- Insulating base for a ten-pole knife switch in an outdoor meter box: 600 V, 20 A. One per box, 4,000 a year.
- Datum: centre of the base on an earthed steel bridge.
- Bridge threads: M5, 109 mm left and right, 30 mm up and down.
- Poles: ten at 20 mm pitch, contacts 10 mm wide.
- Each pole has M5 hexagon bolts as studs, 40 mm above and below centre, put in from behind; heads 8 mm across flats and 3.5 high. Fitters tighten nuts on them from the front.
- In the first nine poles, M3 x 8 screws from behind hold the contacts 17 mm above and below centre. Poles 3, 6 and 9 have another, from the front, 29 mm below.
- Poles 3, 6 and 9 also have 0.8 mm leaves under their contacts.
- Each stud has a conical spring washer between base and contact, 11 mm across and 1.2 mm thick when pressed flat.
- A spring crosses from pole 2 to 3, 5 to 6 and 8 to 9. These pairs differ by a few volts; all others need insulation.
- Air from live metal to steel: at least 9.5 mm.

Live bolt heads face an earthed bridge, so height decides this part. The deck's underside stands 14 mm up, which leaves 10.5 mm of air under the 3.5 mm heads.

Glass-filled polyester (BMC) suits the voltage and the steady screw pressure. It is compression moulded, with 1 degree draft, and the core that hollows the back also forms hexagonal traps for the bolt heads. Fitters can then tighten the nuts with one spanner.

On top, each pole has a channel 11 mm wide and 0.5 deep that keeps its contacts straight. In poles 3, 6 and 9 it is 0.8 mm deeper for the extra leaves, so all contacts sit at one height. Round pockets at the studs hold spring washers below the contacts, out of the current's way.

Eight barriers, 3.2 mm thick at the root, rise 38 mm between and beside the poles. The three gaps that a spring crosses have none. Low feet outside the skirt take the fixing screws from the front.

The part in build123d (millimetres):

```python
"""Switch base."""

from collections import namedtuple
from build123d import *

CLEAR_M3 = 3.4
CLEAR_M5 = 5.5
WASHER_M5 = 1.2
DRAFT, WALL, FOOT_H = 1, 3, 5.5
BASE_W, BASE_H, BASE_UNDER, BED, BASE_SCREWS = 204, 99, 14, 19, (218, 60)
POLE_PITCH, STUD_V, POST_V, POLE_W, CHANNEL = 20, 40, 17, 10, 0.5
POLES = [(n - 4.5) * POLE_PITCH for n in range(10)]  # volts, current in, current out for A, B, C; neutral
SHORTING, RETURNS = POLES[1:9:3], POLES[2:9:3]
PLAIN = [x for x in POLES[:9] if x not in SHORTING]
WIPE_R = 12
Leaf = namedtuple("Leaf", "t gap throat lean flare tip lip", defaults=[0])
JACK = Leaf(0.8, 0, 17, 10, 25, 4)
UP = (Align.CENTER, Align.CENTER, Align.MIN)
CUT = Mode.SUBTRACT


def corners(w, h):
    return [(i * w / 2, j * h / 2) for i in (-1, 1) for j in (-1, 1)]


def pin(places, d, low, high, mode=CUT):
    with Locations([(x, y, low) for x, y in places]):
        Cylinder(d / 2, high - low, align=UP, mode=mode)


def drafted(places, w, h, start, end, r=0.6, mode=Mode.ADD):
    """Moulded ribs, pads or pockets that narrow from start to end; round if r is half the width."""
    with BuildPart(mode=Mode.PRIVATE) as form:
        with BuildSketch(Plane.XY.offset(start)):
            Circle(r) if r == w / 2 else RectangleRounded(w, h, r) if r else Rectangle(w, h)
        extrude(amount=end - start, taper=DRAFT)
    with Locations(places):
        add(form.part, mode=mode)


def nut_traps(places, flats, roof):
    drafted(places, flats + 6, flats + 6, roof, roof - 3, flats / 2 + 3)
    with BuildSketch(Plane.XY.offset(roof), mode=Mode.PRIVATE) as traps:
        with Locations(places):
            RegularPolygon(flats / 2 + 0.15, 6, major_radius=False)
    extrude(traps.sketch, -3, mode=CUT)


STUDS = [(x, v) for v in (STUD_V, -STUD_V) for x in POLES]
FORKS = [(x, v) for v in (POST_V, -POST_V) for x in PLAIN + SHORTING]
WIPER_SCREWS = [(x, -POST_V - WIPE_R) for x in RETURNS]


def base_hollow(top):
    with BuildPart() as room:
        drafted([(0, 0)], BASE_W - 2 * WALL, BASE_H - 2 * WALL, 0, top, 1)
    return room.part


def channel_floor(x):
    return BED - JACK.t * (x in RETURNS)


face = BED + CHANNEL
barriers = [(x - POLE_PITCH / 2, 0) for x in POLES + [POLES[-1] + POLE_PITCH] if x not in RETURNS]
with BuildPart() as base:
    drafted([(0, 0)], BASE_W + 1, BASE_H, 0, face, 2)
    drafted([(0, 0)], BASE_SCREWS[0] + 14, BASE_SCREWS[1] + 18, 0, FOOT_H, 6)
    add(base_hollow(BASE_UNDER), mode=CUT)
    drafted(barriers, 3.2, BASE_H - 1, face, face + 38, 1.2)
    for x in POLES:  # channels locate the contacts; the studs' spring washers lie under them, out of the current's way
        drafted([(x, 0)], POLE_W + 1, BASE_H + 2, face, channel_floor(x), mode=CUT)
        pin([(x, -STUD_V), (x, STUD_V)], 11.6, channel_floor(x) - WASHER_M5, face)
    nut_traps(STUDS, 8, BASE_UNDER)
    pin(STUDS + corners(*BASE_SCREWS), CLEAR_M5, 0, face)
    pin(FORKS + WIPER_SCREWS, CLEAR_M3, 0, face)

result = base.part
```
